This side plate holds the right side of a drone's tilting camera. Datum: craft centre at the main plate's underside; x left, y rearward, z up.

- Post: 4 mm diameter at (−8, −32), free from z 7.5 to 23. A 7 mm damper surrounds it below z 6.
- Pod floor: z 6 to 7.5, with a 2.5 mm hole at (−9.2, −24.5).
- Camera: side face at x −10. Pivot at y −56.3, z 2.2; second screw 16 mm away, at y −46.9, z 15.2 when tilted 14° up. Travel is 0 to 30°, with end stops.
- Bushes: 4.8 mm neck, 2.2 mm groove to be stretched by 0.3 mm, inner flange 1.4 mm thick when fitted.
- Main plate's nose: 4 mm thick, reaching x −12.8 as far as y −37.2, then x −11 as far as y −40.6. After 0.4 mm of sideways or vertical travel the cheek must land on it.
- Propeller tips pass at x −17.6.

A push on the lens brings 10 N rearward. 300 a year.

A plate, a post sleeve, a peg and jaws in one piece would need several set-ups to mill. At 300 a year I sinter it from PA12 powder, without a mould.

The plate is 2.5 mm thick, which stretches the bush's groove by 0.3 mm. Its inner face lies at x −11.4, leaving 1.4 mm for the bush's flange. The 10 N push acts in the plate's own plane, where it is stiffest.

The pivot bush sits in a 4.8 mm hole. The other runs in an arc slot 4.9 mm wide, whose ends stop the tilt.

A 6.6 mm sleeve grips the post. Its bore is reamed to 3.95 mm on a land at each end, so only the ends need to be accurate. A 2.4 mm peg in the pod's floor stops the cheek from swivelling.

Jaws reach over and under the nose with 0.4 mm each way, and the plate passes its prong with the same gap. The upper edge is widened to 3.2 mm.

The part in build123d (millimetres):

```python
"""Right cheek."""

import math
from build123d import *

BASE_T = 4
POD_T = 1.5
FRONT_POST = (8, -32)
STOP_GAP = 0.4
PRONG_X = 11
POST_D = 4
DAMPER_D = 7
DAMPER_H = 2
BUSH_NECK = 4.8
CARRIER_Z = BASE_T + DAMPER_H
POD_Z = CARRIER_Z + POD_T
TOP_Z = 23
CHEEK_IN, CHEEK_OUT, BOSS_D = PRONG_X + STOP_GAP, 13.9, 6.6
CHEEK_RIM, CHEEK_RIM_Z = 10.7, 21.4  # the upper edge is wider
POST_BORE, POST_LAND = POST_D - 0.05, 4  # reamed, on a land at each end
CHEEK_EDGE = [(-31, TOP_Z, 0), (-53.4, TOP_Z, 0), (-56, 21.3, 0), (-57.5, 18.5, 0), (-63.3, 1.5, 8), (-62.3, -5.5, 5), (-55.5, -9.8, 6),
              (-43, -4.5, 15), (-29.5, -4.5, 1), (-29.5, -STOP_GAP, 0.8), (-38, -STOP_GAP, 0.5), (-38, POD_Z, 0), (-22, POD_Z, 0), (-22, 9.3, 1), (-30, 10.3, 1.5)]  # (y, z)
CHEEK_GUSSET = [(5.8, -34.2, 0), (CHEEK_IN, -38.6, 0), (CHEEK_IN + 1, -38.6, 0), (CHEEK_IN + 1, -31, 0), (8, -31, 0)]
CHEEK_STOP = [(8.5, -36.3, 0), (CHEEK_IN, -38.6, 0), (CHEEK_OUT, -38.6, 0), (CHEEK_OUT, -36.3, 0)]  # over the nose's shoulder
CHEEK_PEG = (9.2, -24.5)
PEG_D = 2.4
FOOT_W = 4.6
FOOT_H = 1.6
CHEEK_HOLE = (-44.3, -2.2, 2.2)  # y, z, diameter
LEAD_IN = 0.4
CAMERA_CENTRE, CAMERA_TILT = (-51.6, 8.7), 14
TILT_RANGE = 0, 30
CAMERA_HOLES = [(-3, -7.4), (3, 7.4)]  # (y, z): pivot and locking screw, M2, 16 apart
ON_FLOOR = (Align.CENTER, Align.CENTER, Align.MIN)


def turned(point, angle, about=(0, 0)):
    """A corner or point turned about the origin, then moved to about."""
    c, s = math.cos(math.radians(angle)), math.sin(math.radians(angle))
    return (about[0] + point[0] * c - point[1] * s, about[1] + point[0] * s + point[1] * c, *point[2:])


def face_up(edges):
    face = Face(Wire(edges))
    return face if face.normal_at().Z > 0 else -face


def outline(corners):
    """A face bounded by straight lines and corner arcs."""
    ends, edges = [], []
    for k, (x, y, r) in enumerate(corners):
        p = Vector(x, y)
        a, b = ((Vector(*corners[j][:2]) - p).normalized() for j in (k - 1, (k + 1) % len(corners)))
        half = math.acos(a.dot(b)) / 2
        ends.append((p + a * (r / math.tan(half)), p + (a + b).normalized() * (r / math.sin(half) - r), p + b * (r / math.tan(half))))
    for k, (start, middle, end) in enumerate(ends):
        if corners[k][2]:
            edges.append(Edge.make_three_point_arc(start, middle, end))
        edges.append(Edge.make_line(end, ends[(k + 1) % len(ends)][0]))
    return face_up(edges)


def taper_slot(a, b):
    """A slot between two round ends (x, y, radius)."""
    p, q = Vector(*a[:2]), Vector(*b[:2])
    way = (q - p).normalized()
    angle = math.degrees(math.acos((a[2] - b[2]) / (q - p).length))
    left, right = way.rotate(Axis.Z, angle), way.rotate(Axis.Z, -angle)
    return face_up([Edge.make_three_point_arc(p + left * a[2], p - way * a[2], p + right * a[2]), Edge.make_line(p + right * a[2], q + right * b[2]),
                    Edge.make_three_point_arc(q + right * b[2], q + way * b[2], q + left * b[2]), Edge.make_line(q + left * b[2], p + left * a[2])])


PIVOT, LOCK = (turned(hole, -CAMERA_TILT, CAMERA_CENTRE) for hole in CAMERA_HOLES)
TILT_TRAVEL = [limit - CAMERA_TILT for limit in TILT_RANGE]


def post_seat():
    """The room for a post between carrier and top plate: a lead-in, and two lands with a relief between them."""
    r, wide = POST_BORE / 2, POST_BORE / 2 + LEAD_IN / 2
    side = [(r, POD_Z), (r, POD_Z + POST_LAND), (wide, POD_Z + POST_LAND + 0.6), (wide, TOP_Z - POST_LAND - 0.6), (r, TOP_Z - POST_LAND), (r, TOP_Z - 0.7), (r + LEAD_IN, TOP_Z)]
    with BuildPart() as seat:
        with BuildSketch(Plane.XZ):
            add(outline([(x, z, 0) for x, z in [(0, POD_Z), *side, (0, TOP_Z)]]))
        revolve(axis=Axis.Z)
    return seat.part


def make_left_cheek():
    """Its jaws reach round the nose of the base, and touch it only under a knock."""
    reach = math.dist(PIVOT, LOCK)
    lean = math.degrees(math.atan2(LOCK[1] - PIVOT[1], LOCK[0] - PIVOT[0]))
    seat = post_seat()
    with BuildPart() as cheek:
        with BuildSketch(Plane.YZ.offset(CHEEK_IN)):
            add(outline(CHEEK_EDGE))
            with Locations(PIVOT):
                Circle(BUSH_NECK / 2, mode=Mode.SUBTRACT)
            with Locations(CHEEK_HOLE[:2]):
                Circle(CHEEK_HOLE[2] / 2, mode=Mode.SUBTRACT)
            arc = [turned((reach, 0), lean - tilt, PIVOT) for tilt in (TILT_TRAVEL[0], 0, TILT_TRAVEL[1])]
            SlotArc(Edge.make_three_point_arc(*arc), BUSH_NECK + 0.1, mode=Mode.SUBTRACT)  # its ends stop the tilt
        extrude(amount=CHEEK_OUT - CHEEK_IN)
        with BuildSketch(Plane.YZ.offset(CHEEK_RIM)):
            add(outline([*CHEEK_EDGE[:3], (CHEEK_EDGE[1][0], CHEEK_RIM_Z, 0), (CHEEK_EDGE[0][0] - 1, CHEEK_RIM_Z, 0)]))
        extrude(amount=CHEEK_IN - CHEEK_RIM)
        with BuildSketch(Plane.XY.offset(POD_Z)):
            add(outline(CHEEK_GUSSET))
            with Locations(FRONT_POST):
                Circle(BOSS_D / 2)
        extrude(amount=TOP_Z - POD_Z)
        with BuildSketch(Plane.XY.offset(POD_Z)):
            add(outline(CHEEK_STOP))
        extrude(amount=BASE_T + STOP_GAP - POD_Z)
        with BuildSketch(Plane.XY.offset(POD_Z)):
            add(taper_slot((*CHEEK_PEG, FOOT_W / 2), (CHEEK_PEG[0], FRONT_POST[1], FOOT_W / 2)))
        extrude(amount=FOOT_H)
        with Locations((*CHEEK_PEG, CARRIER_Z)):
            Cylinder(PEG_D / 2, POD_T, align=ON_FLOOR)
        chamfer(cheek.edges().filter_by(GeomType.CIRCLE).filter_by_position(Axis.Z, CARRIER_Z, CARRIER_Z), LEAD_IN)
        with Locations(FRONT_POST):
            add(seat, mode=Mode.SUBTRACT)
        with Locations((*FRONT_POST, -DAMPER_H)):
            Cylinder(DAMPER_D / 2 + 0.6, 8, mode=Mode.SUBTRACT)  # room round the damper
    return cheek.part


result = mirror(make_left_cheek(), Plane.YZ)
```
